We need a removable panel for the front of a contactor's base, 660 mm long. Behind it are the linkage and the control board, which fitters reach a few times in the unit's life, with the power off. A capacitor of 100,000 µF is there too, with its terminals toward the panel; it is charged to 80 V and can stay so after the power is off.

Take the rail plane as height zero and the middle of the base as the other datum. The panel lies against flanges on the two end plates and on the floor pan. These hold M5 threads at ±319.5 mm, heights 45 and 150, and at -197, 0 and 197 mm, height 14. Above, the hood's side ends at 159.75 mm; its outer face is 1.52 mm in front of the flanges, and the panel should lie flush with it. Below, it must not touch the rails.

It carries no switching force, only its own weight. Like the rest of the housing it must be earthed, and its screws have to do that. The cabinet is indoors and guards the live terminals. Plan for 500 a year.

Nothing loads this panel, so it stays a flat sheet without folds, laser cut from DC01 and powder coated. A thickness of 1.52 mm brings it flush with the hood.

It is 660 mm long, to the outer faces of the end plates, and runs from 1 mm above the rail plane to 158.25 mm. That keeps it off the rails and leaves a 1.5 mm seam under the hood, so it can be taken off without moving anything else.

The seven holes are 5.8 mm for M5 screws. The 0.4 mm all round takes up errors between end plates and floor pan. On the front, a circle of 11 mm round each hole is masked from the powder, so that the 9.5 mm screw heads bear on bare steel and earth the panel. The longest free edge is the top one, 639 mm between its corner screws. It only has to hold itself: the whole sheet weighs 660 x 157 x 1.52 mm³ x 7.85 g/cm³ = 1.2 kg. The corners are rounded to 1.5 mm.

A plain panel would give no warning of the capacitor, which can hold 1/2 x 0.1 F x (80 V)² = 320 J with the power off. So a self-adhesive polyester label, 100 x 50 mm, goes on the front after coating: capacitor, 80 V, discharge before touching. Seen from the front, its centre is 250 mm left of the middle, at height 80 mm. There it lies in front of the capacitor's terminals, and 16 mm from the nearest masked circle.

The model, in OpenSCAD:

```openscad
// Front cover. The capacitor's warning label, 100 x 50, goes on the -y face, centred at x = -250, z = 80.

$fn = 96;

eps = 0.01;

THIN = 1.52;
LENGTH = 660;
SEAM_Z = 159;
SEAM_GAP = 1.5;
COVER_FOOT = 1;
COVER_END_X = 319.5;
COVER_END_ZS = [45, 150];
COVER_LOW_X = 197;
COVER_LOW_Z = 14;
COVER_LOW = [for (x = [-COVER_LOW_X, 0, COVER_LOW_X]) [x, COVER_LOW_Z]];
COVER_HOLES = concat(
    [for (s = [-1, 1], z = COVER_END_ZS) [s * COVER_END_X, z]],
    COVER_LOW
);
HOLE_R = 2.9;
CORNER_R = 1.5;

// Rectangle with rounded corners, centred in x and standing on y = 0
module rounded_rectangle(width, height, r) {
    translate([-width / 2 + r, r])
        offset(r = r)
            square([width - 2 * r, height - 2 * r]);
}

module cover() {
    rotate([90, 0, 0])
        difference() {
            linear_extrude(THIN)
                translate([0, COVER_FOOT])
                    rounded_rectangle(LENGTH, SEAM_Z - SEAM_GAP / 2 - COVER_FOOT, CORNER_R);
            for (p = COVER_HOLES)
                translate([p[0], p[1], -eps])
                    cylinder(r = HOLE_R, h = THIN + 2 * eps);
        }
}

cover();
```
